A handbrake frame needs a side plate to join its floor base, its lever pivot and the upright that holds the master cylinder. Positions are rearwards from the pivot and up from the floor, in mm. An M8 pivot bolt passes at (0, 22) and clamps an 11.92 mm sleeve against the inner face. Tenons 19.6 x 5.94 mm and 2.5 mm high enter that face at (9.5, 6) and (65, 6), lying flat, and at (101, 62.5), standing. M4 socket screws with 7 x 4 mm heads, to lie flush, sit at (−7, 6), (36, 6), (81.5, 6), (101, 46) and (101, 79). At worst the standing tenon pushes 2,285 N rearwards, the pivot 2,035 N forwards, and the flat tenons 1,740 N down in front and up behind. A spanner must reach a floor bolt inside the frame at 77.6. Yearly need: 1,500.

The loads form a couple between the pivot, the standing tenon and the base, so the plate is laid out as a triangle. A 13 mm bottom rail and a sloping brace of about the same width meet a post at the rear. The window between them saves weight and is open to about 43 mm above the floor at the hidden bolt, enough for a spanner.

I mill it from 6 mm 6061-T6 bar and anodise it. That thickness takes the 4 mm counterbores with 2 mm left under each head, and mortises 2.8 mm deep with 3.2 mm behind them. The mortises are 20 x 6 mm, so the tenons have 0.06 mm of play across their width. The standing one bears 2,285/(13.7 × 2.5) = 67 MPa on the flat side between its round ends.

The screw holes are 4.5 mm, loose on purpose, so that the tenons set the position and take the load.

The model, in CadQuery:

```python
"""Far plate."""

import cadquery as cq

PIVOT_Z, AXIS_Z, FACE_X = 22, 62.5, 107
PLATE_T = 6
BASE_T = 12
UPRIGHT_T = 12
EDGE, CORNER_R = 0.5, 2.25
HEEL_X = -16
BASE_SCREWS = (-7, 36, 81.5)
UPRIGHT_SCREW_X, UPRIGHT_SCREWS = FACE_X - UPRIGHT_T / 2, (-16.5, 16.5)
FRAME_SCREWS = [(x, BASE_T / 2) for x in BASE_SCREWS] + [(UPRIGHT_SCREW_X, AXIS_Z + z) for z in UPRIGHT_SCREWS]
SCREW_CLEAR = 4.5
SCREW_BORE = 8
SCREW_HEAD = 4
MORTISE_L, MORTISE_W, MORTISE_DEPTH, BASE_TENONS = 20, 6, 2.8, (9.5, 65)
RAIL_Z, PLATE_TOP, POST_X, BRACE_X, WINDOW_Z = 34, 86, FACE_X - UPRIGHT_T, 43.5, 13
PLATE_OUTLINE = [(HEEL_X, 0, 1), (POST_X - 1, 0, 5), (FACE_X, RAIL_Z - 1, 5), (FACE_X, PLATE_TOP, 2), (POST_X, PLATE_TOP, 2),
                 (POST_X, 71.5, 4.5), (BRACE_X, RAIL_Z, 4.5), (HEEL_X, RAIL_Z, 15)]
PLATE_WINDOW = [(BRACE_X, WINDOW_Z), (POST_X - 2.5, WINDOW_Z), (POST_X - 2.5, 54), (BRACE_X, 18)]
BOLT_CLEAR = 8.2


def outline(*corners):
    """A polygon, as thick as the plate; a third number is that corner's radius."""
    body = cq.Workplane("XY").polyline([corner[:2] for corner in corners]).close().extrude(PLATE_T)
    for x, y, *radius in corners:
        if radius:
            corner_edge = cq.selectors.NearestToPointSelector((x, y, PLATE_T / 2))
            body = body.edges("|Z").edges(corner_edge).fillet(radius[0])
    return body


def window(*corners):
    """A milled opening, with the small cutter's corners."""
    return outline(*[(*corner, CORNER_R) for corner in corners])


def make_near_plate():
    plate = (
        outline(*PLATE_OUTLINE)
        .cut(window(*PLATE_WINDOW))
        .faces(">Z").edges().chamfer(EDGE)
        .faces(">Z").workplane(origin=(0, 0, 0))
        .pushPoints(FRAME_SCREWS).cboreHole(SCREW_CLEAR, SCREW_BORE, SCREW_HEAD)
        .pushPoints([(0, PIVOT_Z)]).hole(BOLT_CLEAR)
    )
    base_mortises = (
        cq.Workplane("XY")
        .pushPoints([(x, BASE_T / 2) for x in BASE_TENONS])
        .slot2D(MORTISE_L, MORTISE_W)
        .extrude(MORTISE_DEPTH)
    )
    upright_mortise = (
        cq.Workplane("XY")
        .center(UPRIGHT_SCREW_X, AXIS_Z)
        .slot2D(MORTISE_L, MORTISE_W, 90)
        .extrude(MORTISE_DEPTH)
    )
    return plate.cut(base_mortises).cut(upright_mortise)


result = make_near_plate().mirror("XY")
```
